Behind the probes of a wafer test card, the circuit board needs a prop that passes their force to the tester. We need 200 of these props a year.

Datum: centre of the prop's back face.

1. It sits in a 97 mm round recess, 6 mm deep, in a ferritic stainless frame. M3 threads are at (±34.5, ±20) and (±20, ±34.5), and 3 mm dowels stand at (0, ±38.5).
2. Beyond the recess the frame has a 51 mm square opening with 3.5 mm corner radii. The board lies across it, 12 mm from the datum.
3. At least three quarters of the board in that opening stays free for small soldered parts.
4. A 25 mm square pad bolts to the back with M2 x 6 screws at (±8, ±8); 4.2 mm of each enters the prop.
5. The probes press with up to 3.2 N, and the tester pulls the pad back with up to 360 N, at 15 to 85 °C.

The board must be held up over a 51 mm opening while most of it stays free, so a disc carries separate posts. Thirteen posts of 6 mm diameter cover 13 x 28.3 = 368 mm² of about 2,600 mm², or 14%. The inner nine stand at 14 mm pitch and four more at (±21, ±21). The narrowest gap is 3.9 mm, which a small cutter can pass.

The disc is 95 mm across, 1 mm clear of its recess all round, and 6 mm thick, so it lies flush and gives the M2 screws full thread. Eight M3 screws share the 360 N pull.

It is milled from stainless 430, the same kind of steel as the frame, so both grow alike. The post tops are ground together to 6 mm above the seat; one high post would otherwise carry the board alone. The dowel holes are 3.1 mm, since the plate only needs placing, not close registration.

The part in OpenSCAD (millimetres):

```openscad
// Backing plate.

$fn = 96;

CLEAR_3 = 3.4;  // ISO 273 clearance hole for M3
PIN_PLAY = 0.1;
STIFF_T = 12;
HUB_T = 6;
DISC_D = 95;
DISC_T = STIFF_T - HUB_T;
POST_D = 6;
POST_BORE = 2.5;
POST_PITCH = 14;
INNER_POSTS = four([[0, 0], [POST_PITCH, 0], [0, POST_PITCH]]);
CORNER_POSTS = four([[POST_PITCH, POST_PITCH]]);
OUTER_POSTS = four([[21, 21]]);
POSTS = concat(INNER_POSTS, CORNER_POSTS, OUTER_POSTS);
DISC_SCREWS = four([[34.5, 20], [20, 34.5]]);
PIN_D = 3;
DISC_PINS = four([[0, 38.5]]);
PAD_SCREWS = four([[8, 8]]);
eps = 0.01;

// Each point and its mirror images about both axes.
function four(points) = [
    for (p = points)
        for (i = p[0] == 0 ? [1] : [1, -1])
            for (j = p[1] == 0 ? [1] : [1, -1])
                [i * p[0], j * p[1]]
];

module at(points) {
    for (p = points)
        translate([p[0], p[1], 0])
            children();
}

module hole(d) {
    translate([0, 0, -eps])
        cylinder(d = d, h = STIFF_T + 2 * eps);
}

difference() {
    union() {
        cylinder(d = DISC_D, h = DISC_T, $fn = 192);
        at(POSTS) cylinder(d = POST_D, h = STIFF_T);
    }
    at(POSTS) hole(POST_BORE);
    at(DISC_SCREWS) hole(CLEAR_3);
    at(DISC_PINS) hole(PIN_D + PIN_PLAY);
    at(PAD_SCREWS) hole(2);
}
```
